This wheel sits above the motor of a steering servo, where a fixed hood pokes up into it. Heights are from the wheel's underside, on its own axis.

The hood needs 6.7 mm of diameter up to 1.2 mm, then 4.1 mm up to 3.9 mm. A 12-tooth pinion drives the wheel at 4.25:1: module 0.3, 20 degrees, profile shift +0.4, centre distance 9.45 mm, teeth from -0.5 to 1.8 mm. The wheel passes its torque to a steel pinion fixed in it from above. The spigot is 3.23 mm across, reaches down to 4.0 mm, and its shoulder rests at 6.8 mm.

On the neighbouring axis, also 9.45 mm away, a gear 7.3 mm across starts at 1.9 mm, and a wide wheel passes overhead at 7.35 mm. Stall torque is 0.21 N m. It runs greased, up to 440 rpm on 6 V. Yearly need: 50,000.

The hood decides the shape: a toothed rim low down, a hollow hub over the hood, and the press fit above it.

A cup 7.6 mm across and 4 mm deep clears the hood. The hub around it is 9.6 mm across, which leaves a 1 mm wall and about 1 mm to the neighbouring gear. Above 5.2 mm it steps in to 6 mm. The 3.2 mm bore gives the spigot 2.5 mm of grip between the lead-ins, with 0.03 mm of interference.

The rim has 51 teeth with a -0.4 shift and is 15.66 mm across. Tooth force is 0.21 / 0.00765 = 27 N. On a 1.5 mm face, with a form factor of about 0.33, that gives 27 / (1.5 x 0.3 x 0.33) = 182 MPa. Aluminium 7075-T6 carries this, and hard anodising protects the flanks.

Hub, bore and rim are turned in one holding, the cup from the other side, and the teeth are hobbed before anodising.

The part in build123d (millimetres):

```python
"""Second wheel."""

import math
from collections import namedtuple
from build123d import *

BREAK = 0.15
Mesh = namedtuple("Mesh", "module teeth shift topping thinning face angle")
MESH_2 = Mesh(0.3, (12, 51), (0.4, -0.4), (0.15, 0), 0.035, 1.5, 20)
Gear = namedtuple("Gear", "module teeth shift topping thinning angle")


def wheel_teeth(mesh):
    return Gear(mesh.module, mesh.teeth[1], mesh.shift[1], mesh.topping[1], mesh.thinning, mesh.angle)


def tip_r(gear):
    return gear.module * (gear.teeth / 2 + 1 + gear.shift - gear.topping)


BORE_2 = 3.2
WHEEL_2_H, WHEEL_2_HUB, WHEEL_2_CUP = 6.8, (9.6, 5.2, 6), (7.6, 4)  # hub: diameter and height of its step, and the diameter above; cup: diameter and depth
UP = (Align.CENTER, Align.CENTER, Align.MIN)


def level(z):
    return Plane.XY.offset(z)


def half_section(points):
    """The section of a turned piece, from (radius, height) points."""
    with BuildSketch(Plane.XZ) as section:
        with BuildLine():
            Polyline(*points, close=True)
        make_face()
    return section.sketch


def tooth_gaps(z, gear):
    """The gaps that a hob cuts: involute flanks, one tooth on +x. The root fillets are left out"""
    module, teeth, shift = gear.module, gear.teeth, gear.shift
    angle, pitch_r = math.radians(gear.angle), module * teeth / 2
    base_r, root_r, outer_r = pitch_r * math.cos(angle), pitch_r - module * (1.25 - shift), tip_r(gear) + 0.1 * module
    at_base = (module * (math.pi / 2 + 2 * shift * math.tan(angle)) - gear.thinning) / (2 * pitch_r) + math.tan(angle) - angle
    first_r = max(base_r, root_r)

    def flank(r, side):
        roll = math.acos(min(base_r / r, 1))
        turn = side * (math.pi / teeth - at_base + math.tan(roll) - roll)
        return r * math.cos(turn), r * math.sin(turn)

    with BuildSketch() as gap:
        with BuildLine():
            for side in (-1, 1):
                Spline(*[flank(first_r + (outer_r - first_r) * (k / 4) ** 1.5, side) for k in range(5)])
                if root_r < first_r:
                    Line(flank(root_r, side), flank(first_r, side))
            ThreePointArc(flank(root_r, -1), (root_r, 0), flank(root_r, 1))
            ThreePointArc(flank(outer_r, -1), (outer_r, 0), flank(outer_r, 1))
        make_face()
    with BuildSketch(level(z)) as gaps:
        with PolarLocations(0, teeth, start_angle=180 / teeth):
            add(gap.sketch)
    return gaps.sketch


def bore_outline(d, length, lead=BREAK):
    """A through bore from the top down, with a lead-in at the top."""
    return [(d / 2 + lead, length), (d / 2, length - lead), (d / 2, 0)]


gear, face = wheel_teeth(MESH_2), MESH_2.face
low_d, low_h, high_d = WHEEL_2_HUB
with BuildPart() as part:
    revolve(half_section([(tip_r(gear), 0), (tip_r(gear), face), (low_d / 2, face), (low_d / 2, low_h), (high_d / 2, low_h), (high_d / 2, WHEEL_2_H), *bore_outline(BORE_2, WHEEL_2_H)]), Axis.Z)
    Cylinder(WHEEL_2_CUP[0] / 2, WHEEL_2_CUP[1], align=UP, mode=Mode.SUBTRACT)  # clears the hood
    extrude(tooth_gaps(0, gear), face, mode=Mode.SUBTRACT)

result = part.part
```
